- A pool robot's chassis must empty through its floor when lifted out, yet draw no unfiltered water in there while running. This part closes one group of drain slots from below.
- Datum: row of fixing holes, y = 0, in a flat floor 2.5 mm thick.
- Fixing holes: three, 4.1 mm across, 36 mm apart.
- Slots: eight, each 8 x 14 mm, 12 mm apart, between x = ±46 and from y = 9 to 23.
- Suction inside: up to 0.03 bar. When lifted, a few centimetres of water stand above.
- Room below the floor: 16 mm; above it: 46 mm.
- Chlorinated water; replaced by hand.
- 40,000 a year, two per robot.

One sheet of rubber can be hinge, valve and seal at once. EPDM stands chlorinated water, and pressing it in a shut mould forms the fixing pegs with the sheet, so no screws are needed.

The flap is 100 x 32 x 1.5 mm. It covers the slots with 4 mm to spare at the ends and 5 mm at the free edge. Between the pegs and the slots, 7 mm of plain sheet is left to bend.

Suction pulls it up against the floor: 3 kPa on 8 x 8 x 14 mm of slot is 2.7 N. Each slot is only 8 mm wide, so the sheet can't be drawn through. When the robot is lifted, the water's weight bends the flap down.

Three 4 mm pegs have 5.2 mm barbs with tapered tips, which are pulled through the holes by hand. A tip alone would give nothing to grip: when its barb meets the hole, it would still end 1.25 mm below the floor's upper face. So each tip runs out into a tail 3 mm thick and 12 mm long, of which over 10 mm then stands above the floor. Once fitted, the tails reach 15 mm up into the 46 mm of room there. The rubber is soft enough to strip from the mould.

CAD program (FreeCAD, mm):

```python
"""Check flap."""

import FreeCAD as App
import Part
from FreeCAD import Vector

WALL = 2.5
CHECK_L = 100
CHECK_W = 32
CHECK_T = 1.5
PEG_PITCH = 36
PEG_D = 4
TAIL_D = 3  # by their tails the pegs are pulled through the floor
TAIL_L = 12

top = CHECK_T + WALL
flap = Part.makeBox(CHECK_L, CHECK_W, CHECK_T, Vector(-CHECK_L / 2, -4, 0))
corners = [e for e in flap.Edges if e.BoundBox.ZLength > CHECK_T / 2]
flap = flap.makeFillet(3, corners)

pegs = []
for x in (-PEG_PITCH, 0, PEG_PITCH):
    pegs += [
        Part.makeCylinder(PEG_D / 2, top, Vector(x, 0, 0)),
        Part.makeCylinder(PEG_D / 2 + 0.6, 0.5, Vector(x, 0, top)),
        Part.makeCone(PEG_D / 2 + 0.6, TAIL_D / 2, 2.5, Vector(x, 0, top + 0.5)),
        Part.makeCylinder(TAIL_D / 2, TAIL_L, Vector(x, 0, top + 3)),
    ]

result = flap.multiFuse(pegs).removeSplitter()
Part.show(result)
```
